This plate carries the alarm switches and one pointer-shaft bush in an oil gauge's dry chamber. Datum: shaft axis, x toward the wire entry, y up.

- Bush: 8 mm seat, 4 mm long.
- Two pillars at 33 mm radius, 160° and 340°, with 4.97 mm spigots 2.5 mm long. Their M4 studs clamp the plate.
- Two switches on M3 screws at (-15.1, ±19.25) and (7.1, ±29.55), each adjustable 1 mm either way in y. Their bare 220 V tabs stand 2.75 mm above the plate; live parts need 3 mm to metal.
- Four wires, 4.5 mm across together, leave through a grommet whose nose reaches x = 38. The plate is lowered past it with the wires threaded.
- Each switch's wire pair is tied down with a 2.5 mm tie, clear of a cam of 10 mm radius.

The chamber is 77 mm across and reaches 90 °C. Yearly need: 3,000.

The switches' bare tabs rule out metal: an aluminium plate would lie 2.75 mm from 220 V, where 3 mm is required. Glass-epoxy sheet insulates, stays stiff at 90 °C and can be routed complete.

The plate is 75 mm across, which leaves 1 mm all round in the chamber. Its 4 mm thickness supports the bush over its full length. Two 5 mm holes fit the pillars' spigots with 0.03 mm of play, and so locate the bush.

Each switch screw has a slot 3.4 mm wide and 5.4 mm long in y, which gives the 1 mm of setting either way.

A notch 8 mm wide and 9 mm deep faces the grommet. The 4.5 mm bundle lies in it while the plate goes down, so the wires are not trapped at the edge.

Four 3 mm holes, in pairs 5.5 mm apart round (21, ±9), take the ties. They hold the wires well outside the cam's 10 mm radius.

The model, in OpenSCAD:

```openscad
// Switch plate.

$fn = 96;

CLEAR_3 = 3.4;
BOSS_R = 33;
PILLAR_ANGLE = 160;
BUSH_SEAT = 8;
PLATE_D = 75;
PLATE_T = 4;
NOTCH_W = 8;
NOTCH_DEPTH = 9;  // the wires lie in it while the plate passes the grommet
SPIGOT_HOLE = 5;
SWITCH_AT = [-4, 24.4];
SWITCH_HOLES = [[-11.1, -5.15], [11.1, 5.15]];
SWITCH_SET = 1;  // each switch slides so far each way, to set where the cam trips it
TIE_AT = [21, 9];
TIE_HOLE = 3;
TIE_SPAN = 5.5;

function polar(r, angle) = [r * cos(angle), r * sin(angle)];
function circle_of(r, count, start = 0) =
    [for (k = [0 : count - 1]) polar(r, start + 360 * k / count)];

PILLARS = circle_of(BOSS_R, 2, PILLAR_ANGLE);
SWITCH_SCREWS = [for (side = [-1, 1], p = SWITCH_HOLES)
    [SWITCH_AT[0] + p[0], side * (SWITCH_AT[1] + p[1])]];
TIE_HOLES = [for (side = [-1, 1], k = [-1, 1])
    [TIE_AT[0] + k * TIE_SPAN / 2, side * TIE_AT[1]]];

// A slot along x, centred, with its end arcs' centres so far apart
module slot(centers, width) {
    hull()
        for (side = [-1, 1])
            translate([side * centers / 2, 0])
                circle(d = width);
}

linear_extrude(PLATE_T)
    difference() {
        circle(d = PLATE_D, $fn = 192);
        circle(d = BUSH_SEAT);
        for (p = PILLARS)
            translate(p)
                circle(d = SPIGOT_HOLE);
        for (p = TIE_HOLES)
            translate(p)
                circle(d = TIE_HOLE);
        for (p = SWITCH_SCREWS)
            translate(p)
                rotate(90)
                    slot(2 * SWITCH_SET, CLEAR_3);
        translate([PLATE_D / 2, 0])
            slot(2 * NOTCH_DEPTH - NOTCH_W, NOTCH_W);
    }
```
